Four of these clamp an air cylinder's caps and tube on to an aluminium housing. Measured up from the housing's face:

- Below 0: an M6 thread in the aluminium, 15 mm deep. The part stays in it when the cylinder is opened.
- 0 to 99.5 mm: plate and caps with 6.6 mm holes. The part is screwed in from above before the upper cap goes on. The tube's outside runs 6.2 mm from the part's axis.
- At 99.5 mm: the seat of an M6 sleeve nut with 10 mm of thread. A key's socket begins at 109.5 mm and must stay free.
- Load: 5 kN of tension from tightening, with 6 bar inside the cylinder.
- Damp, dusty factory air.
- 4,800 a year.

This is a long stud in steady tension, needed in thousands, so it is made from drawn 23MnB4 wire cut to length, with rolled threads and zinc plating.

Rolling raises the thread out of the blank, so the shank needs no turning, but the wire must be a little thinner than the thread's pitch diameter, which is at most 5.32 mm for M6 in 6g. The shank is therefore 5.25 mm: wire of 5.4 mm would overfill the dies and leave a thread that binds in the nut. At 5 kN the M6 stress area of 20.1 mm² carries 249 MPa and the 5.25 mm shank 231 MPa.

The length is 122 mm. Of this, 13 mm goes into the aluminium, a little over twice the diameter, and is thread-locked over more length than the nut has, so that the nut comes off first. The other end stops at 109 mm, filling 9.5 mm of the nut's thread and leaving the key socket free.

Both threads are 15 mm long, so the rod has no wrong end. The free length stretches about 0.1 mm when tightened, which helps to keep the clamp load as the joint settles.

The part in FreeCAD (millimetres):

```python
"""Tie rod. z = 0 is its lower end, 13 mm below the housing's face."""

import FreeCAD as App
import Part
from FreeCAD import Vector

TIE_THREAD_D = 6
TIE_SHANK = 5.25  # the drawn wire, a little under the pitch diameter, for rolling the threads
TIE_L = 122
TIE_THREAD_L = 15

rod = Part.makeCylinder(TIE_SHANK / 2, TIE_L)
threads = [
    Part.makeCylinder(TIE_THREAD_D / 2, TIE_THREAD_L, Vector(0, 0, z))
    for z in (0, TIE_L - TIE_THREAD_L)
]
rod = rod.multiFuse(threads).removeSplitter()

result = rod
Part.show(result)
```
